The rearmost ground wheel on each side of a tracked firefighting robot hangs on a sprung arm. Design the arm; the firm needs 200 a year.

Side view, pivot at (0, 0), y up:
- The pivot takes a wrapped bush, 23 mm outside and 20 mm long.
- A 20 mm wheel axle is held at (-65, -59). The wheel's middle plane lies 54 mm outside the arm's.
- A coil spring, 28 mm across, presses down at (-80, -11) with 300 N and needs centring by a 10 mm peg.
- Two 28 mm buffers, centred at (-17.1, -52.9) and (-48.3, 20.5), must stop it after 5° down and 12° up.
- The belt runs 36 mm below the axle.
- Worst load: about 5.8 kN upward at the wheel, when the tail falls off a kerb.
- Mud and water.

The wheel sits 54 mm to one side, so 5.8 kN twists the arm with 313 N m. That decides the thickness. A 20 mm axle pressed into 20 mm of plate sees an edge pressure of about 6 × 313 N m / (20 × 20²) = 235 MPa from the twist and 5.8 kN / (20 × 20) = 14.5 MPa from the load itself. S355 bears these 249 MPa; in 10 mm plate it would be nearly four times that.

So the arm is one piece of 20 mm S355, laser cut, with pivot and axle seats reamed together to keep them parallel. No welding is needed. Paint keeps mud and water off the steel; both seats and the peg's hole are masked.

Its main bar is 40 mm wide and slopes 29° down from the pivot. Its straight flanks, 20 mm off the centre line, meet the buffers at the required angles. The axle's eye hangs below the end of this bar, with a radius of 20 mm, 16 mm clear of the belt. An 8 mm fillet eases the inner corner.

A flat shoulder at y -11 carries the spring, with a 10 mm hole, 13 mm deep, for the peg. In torsion the bar sees about 80 MPa.

The model, in CadQuery:

```python
"""Tail arm."""

from math import atan2, cos, degrees, dist, radians, sin
import cadquery as cq


def polar(radius, angle, centre=(0, 0)):
    return centre[0] + radius * cos(radians(angle)), centre[1] + radius * sin(radians(angle))


ARM_AXLE = (-80, -45)
ARM_R = 20
ARM_T = 20
TAIL_AXLE = (-65, -59)
ARM_ANGLE = degrees(atan2(ARM_AXLE[1], ARM_AXLE[0]))
SPRING_SEAT = (ARM_AXLE[0], ARM_AXLE[1] + 34)


def bar(start, end):
    """A round-ended bar between two centres."""
    return (
        cq.Workplane("XY")
        .moveTo((start[0] + end[0]) / 2, (start[1] + end[1]) / 2)
        .slot2D(
            dist(start, end) + 2 * ARM_R,
            2 * ARM_R,
            degrees(atan2(end[1] - start[1], end[0] - start[0])),
        )
        .extrude(ARM_T)
    )


def arm_blank():
    """From the pivot, between both stops, to the spring's seat."""
    x, seat = SPRING_SEAT
    spring_seat = (
        cq.Workplane("XY")
        .polyline([(x - 16, ARM_AXLE[1]), (x + 24, seat - 10), (x + 24, seat), (x - 16, seat)])
        .close()
        .extrude(ARM_T)
        .edges("|Z and <X and >Y")
        .fillet(2)
    )
    return bar((0, 0), ARM_AXLE).union(spring_seat)


def bored_arm(blank, axle):
    spring_hole = cq.Workplane("XZ", origin=(*SPRING_SEAT, ARM_T / 2)).circle(10 / 2).extrude(13)
    bores = (
        cq.Workplane("XY")
        .circle(11.5)  # for a 20 x 23 wrapped bush
        .extrude(ARM_T)
        .union(cq.Workplane("XY").moveTo(*axle).circle(10).extrude(ARM_T))
    )
    return blank.cut(bores).cut(spring_hole)


def make_tail_arm():
    """The main bar, whose centre line ends at ARM_AXLE, with the axle's eye hung below that end at TAIL_AXLE."""
    corner = polar(ARM_R, ARM_ANGLE + 180, TAIL_AXLE)
    blank = (
        arm_blank()
        .union(bar(ARM_AXLE, TAIL_AXLE))
        .edges("|Z")
        .edges(cq.selectors.NearestToPointSelector((*corner, ARM_T / 2)))
        .fillet(8)
    )
    return bored_arm(blank, TAIL_AXLE)


result = make_tail_arm()
```
